At the rear of a servo motor the shaft's bearing must slide lengthwise as parts warm up, inside an aluminium end shield. Design the seat that it slides in. Datum: the shield's joint face, distances to the rear.

- Bearing: 62 mm outside, from 2 to 18 mm; slides about 0.3 mm; seat 62 G6, true to the shield's locating rim
- Wave spring behind it: 53 to 61 mm diameter, 3 mm high when fitted, pushing with 155 N; it must not rub on aluminium
- Shield hub: 86 mm outside, may be bored up to 75 mm and 25 mm deep; a 44 mm hole continues behind
- Shaft behind the bearing: 24 mm
- Must stay tight in the shield up to 110 °C
- 400 a year

A sliding ring and a spring would both wear aluminium, so one steel cup serves both. It is turned from C45 tube, with a 2 mm lip at the back. The lip starts at 21 mm, which gives the spring its 3 mm. Its 48 mm hole leaves a full face under the spring and ample room for the shaft.

The outside, 72.11 js6 in a 72 H7 seat, is at least 0.07 mm tight. Aluminium outgrows steel by about 10·10⁻⁶ per kelvin, so the grip lasts for 98 K, to nearly 120 °C. The wall is about 5 mm.

Pressing in closes the bore, so it is ground last, in the shield, to 62.02 mm at mid-tolerance. A relief 1.5 mm wide and 0.2 mm deep in front of the lip lets the grinding wheel run out. A 1 mm chamfer at the mouth leads the bearing in.

The part in CadQuery (millimetres):

```python
"""Rear insert."""

import cadquery as cq

REAR_BEARING = (30, 62, 16)
REAR_INSERT_D, REAR_INSERT_L, REAR_INSERT_LIP, REAR_INSERT_HOLE = 72, 23, 2, 48
REAR_INSERT_PRESS = 0.11
INSERT_CHAMFER = 0.6
RUN_OUT, RUN_OUT_DEPTH = 1.5, 0.2  # for the grinding wheel
FLOAT_PLAY = 0.02


def revolved(points):
    """A round piece, from the (radius, z) corners of its half section."""
    return cq.Workplane("XZ").polyline(points).close().revolve(360, (0, 0), (0, 1))


REAR_INSERT_BORE = REAR_BEARING[1] + FLOAT_PLAY


def make_rear_insert():
    bore, r, hole = REAR_INSERT_BORE / 2, (REAR_INSERT_D + REAR_INSERT_PRESS) / 2, REAR_INSERT_HOLE / 2
    floor, c = REAR_INSERT_L - REAR_INSERT_LIP, INSERT_CHAMFER
    return revolved([
        (bore + 1, 0),
        (r - c, 0),
        (r, c),
        (r, REAR_INSERT_L - c),
        (r - c, REAR_INSERT_L),
        (hole, REAR_INSERT_L),
        (hole, floor),
        (bore + RUN_OUT_DEPTH, floor),
        (bore + RUN_OUT_DEPTH, floor - RUN_OUT),
        (bore, floor - RUN_OUT),
        (bore, 1),
    ])


result = make_rear_insert()
```
